- Cross member of a robot's stair tail: it ties the two plastic side plates together at mid-length.
- Datum: the rod's own axis, at the tail's centreline.
- The side plates are 6 mm thick, with their inner faces at y = ±61. Each has a 22.2 mm hole on the axis.
- A flat bar lies between the plates, its underside 11 mm above the axis. It is 14 mm high and has four 4.5 mm holes down through it, at y = ±14 and ±42.
- Worst load: the robot rests half its weight on one side plate, and 245 N pass to the other.
- Room: up to 240 mm each side of the centreline.
- Wet, gritty, and knocked on steps.
- The shop's tumbling bowl takes pieces up to 260 mm long.
- 30 robots a year, one in each.

The plates' holes call for 22 mm round bar, which is a stock size, so the rod is only sawn, drilled and tapped. I take 6061: it doesn't rust, and it is strong enough. If all 245 N cross the 122 mm between the plates, the moment at the outermost tapped hole is 245 × 103 = 25 N m. With the hole taken out, about 815 mm³ of modulus remains, so the stress is 31 MPa.

Four M4 threads, 12 mm deep, face the flat bar. M4 × 25 screws pass its 14 mm and hold in 11 mm of thread, drawing rod and bar together, so the rod can neither turn nor slide out.

It is 250 mm long and stands 58 mm proud of each plate. At that length it still fits a 260 mm tumbling bowl, which rounds the sawn edges before it is anodised.

CAD program (build123d, mm):

```python
"""Tail rod."""

from build123d import *

TAIL_ROD_D = 22
TAIL_ROD_HALF = 125
TAIL_SCREW_Y = (-42, -14, 14, 42)
PITCH = {3: 0.5, 4: 0.7, 5: 0.8, 6: 1, 8: 1.25}
TAP_DRILL = {3: 2.5, 4: 3.3, 5: 4.2, 6: 5, 8: 6.8}
X, Y, Z = Vector(1, 0, 0), Vector(0, 1, 0), Vector(0, 0, 1)


def at(point, axis=Z, across=None):
    """The place at a point, with its z along an axis and its x across it."""
    return Location(Plane(point, x_dir=across or (Y if abs(Vector(axis).X) > 0.9 else X), z_dir=axis))


def rod(point, axis, d, length, mode=Mode.ADD):
    add(Solid.make_cylinder(d / 2, length, Plane(point, z_dir=axis)), mode=mode)


def spun(outline):
    """The solid that an outline of (radius, z) sweeps about z."""
    return Solid.revolve(Face(Wire.make_polygon([(r, 0, z) for r, z in outline])), 360, Axis.Z)


def stepped(start, *steps, bore=0):
    """The outline of a shaft from z = start: each step is (diameter, z of its end)."""
    outline, z = [(bore / 2, start)], start
    for d, end in steps:
        outline, z = outline + [(d / 2, z), (d / 2, end)], end
    return outline + [(bore / 2, z)]


def holes(points, axis, *steps, sink=0):
    """Holes that open toward an axis: each step is (diameter, depth of its floor); sink is the diameter of a 90 degree mouth."""
    outline = stepped(0, *[(d, -depth) for d, depth in steps])
    if sink:
        outline[1:2] = [(sink / 2, 0), (steps[0][0] / 2, (steps[0][0] - sink) / 2)]
    cutter = spun(outline)
    add([cutter.moved(at(p, axis)) for p in points], mode=Mode.SUBTRACT)


def tapped(points, axis, m, depth, through=False):
    """Threads at their major diameter; a blind one is drilled three pitches deeper."""
    holes(points, axis, (m, depth), *([] if through else [(TAP_DRILL[m], depth + 3 * PITCH[m])]))


with BuildPart() as tail_rod:
    rod((0, -TAIL_ROD_HALF, 0), Y, TAIL_ROD_D, 2 * TAIL_ROD_HALF)
    tapped([(0, y, TAIL_ROD_D / 2) for y in TAIL_SCREW_Y], Z, 4, 12)

result = tail_rod.part
```
